Two supports carry each horizontal axis beam of a test machine above its table. Design the support: it fills the 363 mm between the table's top and the underside of a 12 mm cap plate. Table and cap both have four 9 mm holes at the corners of a 40 mm square, centred on the support. Corner brackets with M6 screws must be attachable to its sides, 20 mm off its centre line, at heights set during fitting. If the axis runs into its end stop, the beam pushes the top sideways with 550 N, and the top should move by less than 0.2 mm. Yearly need: 120.

The hole square of 40 mm and brackets that can slide to their height both point to stock 80 x 80 slotted profile in 6063. Its four cores lie exactly on that square, and each face has slots 20 mm off centre. A welded post would need foot plates and machining to become square.

I saw it to 363 mm and tap all four cores M8, 20 mm deep, at both ends. The screws then come straight through table and cap.

Taken as fixed only at its foot, with I of about 1.6 million mm⁴, the column moves 550 x 363³/(3 x 69,000 x 1,600,000) = 0.08 mm at the top. The bending stress is 550 x 363 x 40/1,600,000 = 5 MPa. Stiffness decides here, not strength. The cut must be square, since the ends set the beam's height and lean.

The part in build123d (millimetres):

```python
"""Column."""

import math
from functools import cache
from build123d import *

P = 40
SLOT = 8.2
LIP = 4.5
SLOT_DEPTH = 12.2
SLOT_ROOM = 20
CORE = 6.8
TABLE = 830
CAP_T = 12
BEAM_Z = 1205
COLUMN_H = BEAM_Z - CAP_T - TABLE


def grid(a, b, at=(0, 0)):
    return [(at[0] + i * a / 2, at[1] + j * b / 2) for i in (-1, 1) for j in (-1, 1)]


WAYS = {"+x": (1, 0, 0), "-x": (-1, 0, 0), "+y": (0, 1, 0), "-y": (0, -1, 0), "+z": (0, 0, 1), "-z": (0, 0, -1)}


def facing(origin, z, x):
    return Location(Plane(origin, x_dir=WAYS[x], z_dir=WAYS[z]))


def on(way, level, points, along=None):
    """Places on the face that looks this way at this level; points give the other two coordinates."""
    k = "xyz".index(way[1])
    return [facing((*p[:k], level, *p[k:]), way, along or ("+y" if k == 0 else "+x")) for p in points]


COLUMN_CORES = grid(P, P)
THREAD_PITCH = {3: 0.5, 4: 0.7, 5: 0.8, 6: 1, 8: 1.25}
TAP_DRILL = {3: 2.5, 4: 3.3, 5: 4.2, 6: 5, 8: 6.8}
CUT = Mode.SUBTRACT
DOWN = (Align.CENTER, Align.CENTER, Align.MAX)


def bore(places, d, depth):
    with Locations(*places):
        Cylinder(d / 2, depth, align=DOWN, mode=CUT)


def tapped(places, m, depth, blind=True):
    bore(places, m, depth)
    if blind:
        bore(places, TAP_DRILL[m], depth + math.ceil(3 * THREAD_PITCH[m]))


@cache
def profile_section(cells=1):
    """Slot 8 profile of 40 or 80 square."""
    half = cells * P / 2
    flank = [(SLOT / 2, 0), (SLOT / 2, -LIP), (SLOT_ROOM / 2, -LIP), (SLOT_ROOM / 2, 4 - SLOT_DEPTH), (SLOT_ROOM / 2 - 4, -SLOT_DEPTH)]
    with BuildSketch(mode=Mode.PRIVATE) as section:
        RectangleRounded(2 * half, 2 * half, 3)
        with PolarLocations(0, 4), Locations((0, half)), GridLocations(P, 0, cells, 1):
            Polygon(*[(-u, v) for u, v in flank], *reversed(flank), align=None, mode=CUT)
        with GridLocations(P, P, cells, cells):
            Circle(CORE / 2, mode=CUT)
        with GridLocations(2 * half - 10, 2 * half - 10, 2, 2):
            Rectangle(6, 6, mode=CUT)
        if cells > 1:
            with PolarLocations(0, 2, angular_range=180):
                Rectangle(2 * half - 8, 15, mode=CUT)
            Rectangle(28, 28, mode=CUT)
    return section.sketch


def profile(axis, length, tap=True, cells=1):
    """A length of profile about the origin, its cores tapped M8 at both ends."""
    plane = {"x": Plane.YZ, "y": Plane.XZ, "z": Plane.XY}[axis]
    extrude(plane * profile_section(cells), amount=length / 2, both=True)
    if tap:
        cores = COLUMN_CORES if cells > 1 else [(0, 0)]
        tapped(on("+" + axis, length / 2, cores) + on("-" + axis, -length / 2, cores), 8, 20, blind=False)


length = COLUMN_H
cells = 2

with BuildPart() as part:
    profile("z", length, cells=cells)

result = part.part
```
